- This tie rod joins the rocker and the lower leg in each hind leg of a toy horse.
- Centres: 22.5 mm apart.
- At each end it turns on a plastic peg 3.0 mm across, between two shells with a gap of 2.3 mm. The shells cover up to 4 mm round each peg.
- Measured from the leg's middle plane, a cam turns 3.6 mm inward and links pass 2.5 mm outward.
- The thigh lies in the same layer, in front of this rod. Its lower eye is 6.2 mm across. When the leg folds, that eye's centre comes within 3.7 mm of the rod's line of centres, 16 mm below the upper peg.
- Load: up to 5.3 N along the line of centres, pull or push, when the legs are held.
- It swings once per turn of the crank, about twice a second, with no lubricant.
- It should look like part of a leg, since it is in full view.
- Two per toy, 200,000 a year; the same piece must fit left and right.

Two thicknesses settle the shape. The eyes must fit a 2.3 mm gap, so they are 2.1 mm thick. Between the shells' edges there is more room, and the bar swells to 3.8 mm, which looks like a limb. The change comes 4.2 mm from each centre, just outside the shells.

Each eye has a 3.2 mm bore, 0.2 mm over its peg, inside a 1 mm wall.

The bar waves by up to 2 mm off the line of centres. The upper wave is for its looks. The lower one bends back, clear of the thigh's eye: a straight bar 2.4 mm wide would pass 3.7 - 1.2 = 2.5 mm from that eye's centre, 0.6 mm inside its 3.1 mm radius. As drawn, about 0.5 mm stays free. Under load, the waves bend the bar. The weakest place is the thin part near the lower eye, 2.0 x 2.1 mm and 1 mm off the line: 5.3 / 1.4 + 5.3 / 4.2 = about 5 MPa. ABS carries that easily.

Both faces are alike about the middle plane. One injection moulded piece, parted on that plane, therefore serves both flanks when turned over.

The part in build123d (millimetres):

```python
"""Hind rod."""

import math
from build123d import *

DRAFT = 1.5
PLAY = 0.2  # running fits, on the diameter and end to end
LEAD_IN = 0.3
PEG_D = 2.2  # the peg's seat, which the outer shell is pressed on
SHOULDER_STEP = 0.8  # thigh and tie rod run on a step this much thicker than the seat, which stops the outer shell
EYE_WALL = 1.0
ROD_L = 22.5
LEG_HALF = 2.3
LEG_PLATE = 1.15
LEG_GAP = LEG_HALF - LEG_PLATE
LEVER_HALF = 1.9
HIND_ROD = [(0, -1.2, 1.1), (0.3, -3.8, 1.2), (-1.4, -7, 1.3), (-2, -9.4, 1.4), (-0.2, -12.6, 1.2), (1.7, -15.8, 1.2), (1, -18.6, 1), (0.2, -21.3, 1)], (4.2, 4.2)


def spans(points, like=None):
    """The four Bezier poles of each span of a smooth closed curve through points; like gives the outline whose spacing it takes."""
    like, count = like or points, len(points)
    places = [Vector(*p[:2]) for p in points]
    steps = [math.dist(a[:2], b[:2]) ** 0.75 for a, b in zip(like, like[1:] + like[:1])]
    runs = [(b - a) / step for a, b, step in zip(places, places[1:] + places[:1], steps)]
    slopes = runs[:]
    for k in list(range(count)) * 12:
        slopes[k] = ((runs[k - 1] * 3 - slopes[k - 1]) * steps[k] + (runs[k] * 3 - slopes[(k + 1) % count]) * steps[k - 1]) / (2 * (steps[k] + steps[k - 1]))
    return [(a, a + p * step / 3, b - q * step / 3, b) for a, b, p, q, step in zip(places, places[1:] + places[:1], slopes, slopes[1:] + slopes[:1], steps)]


def inward(points, tangents):
    """The directions into an outline, square to these tangents."""
    hand = math.copysign(1, sum(a[0] * b[1] - a[1] * b[0] for a, b in zip(points, points[1:] + points[:1])))
    return [Vector(-t.Y, t.X).normalized() * hand for t in tangents]


def ribbon(stations):
    """The outline of a round-ended band through stations (x, y, half width)."""
    centres = [Vector(x, y) for x, y, _ in stations]
    ways = [(centres[min(k + 1, len(centres) - 1)] - centres[max(k - 1, 0)]).normalized() for k in range(len(centres))]
    left, right = ([c + Vector(-w.Y, w.X) * s[2] * hand for c, w, s in zip(centres, ways, stations)] for hand in (1, -1))
    return [(p.X, p.Y) for p in (*right, centres[-1] + ways[-1] * stations[-1][2], *left[::-1], centres[0] - ways[0] * stations[0][2])]


def pillow(points, base, top, edge, rise, wall=0.0, taper=0.0, about=0.0):
    """A solid on an outline, from base to top, with drafted sides that end in a rounded edge, edge wide and rise high.
    With wall it is the room inside such a solid. taper lowers the top toward -x, from x = about."""
    way, normals = math.copysign(1, top - base), inward(points, [poles[1] - poles[0] for poles in spans(points)])
    height, rise = abs(top - base) - wall, max(rise - wall, 0.5)
    widths = [max((p[2] if len(p) > 2 else edge) - wall, 0.3) for p in points]

    def ring(up, share):
        moved = [Vector(*p[:2]) + n * (wall + up * math.tan(math.radians(DRAFT)) + share * w) for p, n, w in zip(points, normals, widths)]
        return [[(p.X, p.Y, base + way * up * (1 + taper * (p.X - about))) for p in poles] for poles in spans([(p.X, p.Y) for p in moved], points)]

    flank = [ring(-1 if wall else 0, 0), ring(height - rise, 0)]
    crown = [flank[1], ring(height - rise * 0.48, 0), ring(height - rise * 0.08, 0.42), ring(height, 1)]
    sides = [Face.make_bezier_surface(list(patch)) for rings in (flank, crown) for patch in zip(*rings)]
    ends = [Face(Wire([Edge.make_bezier(*poles) for poles in end])) for end in (flank[0], crown[-1])]
    return Solid(Shell(sides + ends)).fix()


def rod(at, d, start, end, mode=Mode.ADD, draft=0.0, lead=0.0):
    """A round feature along z from start to end, d across at its end. lead chamfers a peg's end; a negative one flares a hole's mouth at start."""
    way = math.copysign(1, end - start)
    r, root = d / 2, d / 2 + abs(end - start) * math.tan(math.radians(draft))
    if lead < 0:
        steps = [(root - lead * 0.6, start), (root, start - way * lead), (r, end)]
    elif lead:
        steps = [(root, start), (r, end - way * lead), (r - lead * 0.6, end)]
    else:
        steps = [(root, start), (r, end)]
    profile = Face(Wire.make_polygon([(at[0] + x, at[1], z) for x, z in [(0, start), *steps, (0, end)]]))
    add(Solid.revolve(profile, 360, Axis((at[0], at[1], 0), (0, 0, 1))), mode=mode)


def bore(at, d, start, end, lead=LEAD_IN):
    """A through hole with a lead-in at both ends."""
    way, r = math.copysign(1, end - start), d / 2
    steps = [(0, start), (r + lead * 0.6, start), (r, start + way * lead), (r, end - way * lead), (r + lead * 0.6, end), (0, end)]
    add(Solid.revolve(Face(Wire.make_polygon([(at[0] + x, at[1], z) for x, z in steps])), 360, Axis((at[0], at[1], 0), (0, 0, 1))), mode=Mode.SUBTRACT)


shape = HIND_ROD
length = ROD_L
bores = [PEG_D + SHOULDER_STEP + PLAY] * 2

(stations, thin), eye_half, eyes = shape, LEG_GAP - PLAY / 2, ((0, 0), (0, -length))
with BuildPart() as bone:
    for way in (1, -1):
        add(pillow(ribbon(stations), 0, way * LEVER_HALF, 0.45, 0.7))
        for at, reach in zip(eyes, thin):
            rod(at, 2 * reach, way * (LEVER_HALF + 1), way * eye_half, Mode.SUBTRACT)
    for at, d in zip(eyes, bores):
        rod(at, d + 2 * EYE_WALL, -eye_half, eye_half)
        bore(at, d, -eye_half, eye_half)

result = bone.part
```
